Requirements for the outer seal of a robot joint's coupling groove:
- The groove is 8 wide, between a still rim of Ø144 and one of Ø144 or 145, which may turn at up to 178°/s.
- In the groove lies a slit plastic ring, Ø141.5 outside and 7.6 high, with 0.15 mm of play on a step of the turning side. The step covers the last 1.5 mm of the groove.
- The seal must hold that ring closed on its step, yet add little drag there.
- It must not touch the turning rim.
- Dust, splashing water, and traces of oil and grease.
- People touch it, so no sharp edge.
- Fitters pull it off and put it back by hand, without tools, whenever they open the coupling.
- Three per arm, 900 a year.

It has to stretch, grip and stand oil, which points to NBR, compression-moulded as a closed band.

The bore is moulded about 1.2 mm under the ring's radius of 70.75. Stretched on, the rubber is strained by less than 2 %, enough to keep the slit ring shut and easy to pull off by hand.

Over the step the band need not grip so hard. From 5.5 mm up, the bore therefore widens to a radius of 70.6 at the top edge. Where the step begins, at 6.5 mm, 0.7 mm of stretch is left, and at the top edge only 0.15 mm, which the ring's play takes up. Yet the slit ring has only the step to rest on, and passes the band's whole grip on to it. That is still little: at 1.7 % strain, 20 mm² of rubber with a modulus of about 5 N/mm² pull with 1.7 N, and so press on the step with 2π x 1.7 = 11 N all round. With a friction of 0.3 that makes 3 N at a radius of 70 mm, or 0.2 N m of drag, on a joint that gives hundreds.

The band is 7.6 high, which leaves 0.4 mm to the turning rim. Once stretched on, its outside stands about 1.5 mm proud of the still rim, so fingers find it, and the edge toward the gap is rounded to 0.6 mm. At just under 3 mm thick it fills the groove down to the ring.

The part in OpenSCAD (millimetres):

```openscad
// Large band.

$fn = 360;

SPIGOT = [2.2, 1.5];  // step on which the cover ring slides: depth, height
COVER_RING_T = 0.8;
COVER_RING_PLAY = 0.15;
BAND_GAP = 0.4;
BAND_STRETCH = 1.2;  // its bore is moulded so much under the cover ring's radius

d = 146;  // barrel
band = 8;  // width of the coupling groove
step = 1;

neck_r = d / 2 - step;
spigot_r = neck_r - SPIGOT[0];
skirt_z = band - SPIGOT[1];

// The bore is drawn as moulded. Stretched on, the band presses the slit cover ring onto the spigot.
module band_profile() {
    seat = spigot_r + COVER_RING_PLAY + COVER_RING_T;
    top = band - BAND_GAP;
    bore = floor(10 * (seat - BAND_STRETCH)) / 10;
    outer = neck_r + 0.4;
    round_r = 0.6;

    polygon(concat(
        [[bore, 0], [outer, 0]],
        [for (a = [0 : 5 : 90]) [outer - round_r + round_r * cos(a), top - round_r + round_r * sin(a)]],
        [[seat - COVER_RING_PLAY, top], [bore, skirt_z - 1]]
    ));
}

rotate_extrude() band_profile();
```
